An underwater vehicle is towed by a 4 mm tether that goes once round a post and returns beside itself. A grip behind the post must hold the two legs together, so that the loop stays closed and the slack end, which leads to an electrical plug, is never pulled. This part makes up half of that grip. The tether pulls with 150 N, which the loop's two legs share, so the grip has to pass up to 75 N from one leg to the other. It must go on and come off with a screwdriver, on a tether already in place, and live in sea water. With two in each vehicle, 3,000 a year are needed.

One moulding that mates with itself needs one tool and cannot be paired wrongly. It is PA6-GF30, 16 mm long and 22 mm wide, parted at its mating face.

Two half-round grooves of 2 mm radius lie 5 mm apart. Smooth grooves would rely on friction alone, so each has three cross ribs, 5 mm apart, that stand 0.35 mm into the tether from each half. The mouths flare by 0.2 mm to spare the jacket. Whether the ribs hold 75 N on a wet tether is to be tested.

One ear, 7.9 mm from the middle, has a 3.2 mm clearance hole. The other has a boss 7.5 mm high with a pilot for a 2.9 mm thread-forming screw. Turned over, each half offers its boss to the other's hole, so two screws close the grip without nuts. Over the grooves the back rises to 4 mm, which leaves 2 mm of wall. This hump runs out to the full 16 mm, with 1° of draft at its ends and 8° on its flanks, which leaves 1.8 mm at the mouths. A hump 15 mm long with 8° all round would stop short of them: the last 0.8 mm of each groove would have only 0.4 to 0.6 mm over it, which may not fill and can chip against the tether.

The part in CadQuery (millimetres):

```python
"""Tether clamp. One half, on its mating face: a screw passes one ear, and the other half's screw grips in the boss of the other."""

import math
import cadquery as cq

SIDES = (1, -1)  # the two grooves, either side of the middle along y
PILOT = {1.6: 1.3, 2.2: 1.75, 2.9: 2.3}  # holes for thread-forming screws
SHELL_DRAFT = 1
GRIP_LENGTH, GRIP_W, GRIP_T, GRIP_WALL, GRIP_LEG_Y = 16, 22, 2.6, 2, 2.5
GRIP_RIBS, GRIP_RIB_PITCH, GRIP_RIB_W, GRIP_BITE = 3, 5, 1.2, 0.35
GRIP_SCREW_Y, GRIP_BOSS_D, GRIP_BOSS = 7.9, 6, 7.5
TETHER_D = 4


def tan(angle):
    return math.tan(math.radians(angle))


def turned(profile):
    """A solid of revolution about z from (radius, z) corners."""
    return cq.Workplane("XZ").polyline(profile).close().revolve(360, (0, 0, 0), (0, 1, 0))


def drafted(d, start, end, draft=SHELL_DRAFT):
    """A pin or boss along z, d across at start and widening toward end."""
    return turned([(0, start), (d / 2, start), (d / 2 + abs(end - start) * tan(draft), end), (0, end)])


def grip_grooves():
    """The room for both legs of the tether, along x, with its ribs and flared mouths."""
    r, half = TETHER_D / 2, GRIP_LENGTH / 2
    ribs = [(k - (GRIP_RIBS - 1) / 2) * GRIP_RIB_PITCH for k in range(GRIP_RIBS)]
    teeth = [corner for at in ribs for corner in ((r, at - GRIP_RIB_W / 2), (r - GRIP_BITE, at - GRIP_RIB_W / 4), (r - GRIP_BITE, at + GRIP_RIB_W / 4), (r, at + GRIP_RIB_W / 2))]
    groove = turned([(0, -half), (r + 0.2, -half), (r, 1 - half), *teeth, (r, half - 1), (r + 0.2, half), (0, half)])
    groove = groove.rotate((0, 0, 0), (0, 1, 0), 90)
    return [groove.translate((0, s * GRIP_LEG_Y, 0)) for s in SIDES]


hump = TETHER_D / 2 + GRIP_WALL
hump_w = 2 * (GRIP_LEG_Y + TETHER_D / 2 + 1)

outline = cq.Sketch().rect(GRIP_LENGTH, GRIP_W).vertices().fillet(4)
part = cq.Workplane("XY").placeSketch(outline).extrude(GRIP_T, taper=SHELL_DRAFT)

# the hump keeps its wall as far as the mouths; only its flanks lean by 8 degrees
part = part.union(
    cq.Workplane("XY")
    .rect(GRIP_LENGTH, hump_w)
    .workplane(offset=hump)
    .rect(GRIP_LENGTH - 2 * hump * tan(SHELL_DRAFT), hump_w - 2 * hump * tan(8))
    .loft(ruled=True)
)

part = part.union(drafted(GRIP_BOSS_D - 0.2, GRIP_BOSS, 0).translate((0, GRIP_SCREW_Y, 0)))
part = part.cut(drafted(PILOT[2.9], GRIP_BOSS + 1, -1, 0.5).translate((0, GRIP_SCREW_Y, 0)))
part = part.cut(cq.Workplane("XY").center(0, -GRIP_SCREW_Y).circle(3.2 / 2).extrude(hump))
for groove in grip_grooves():
    part = part.cut(groove)

result = part
```
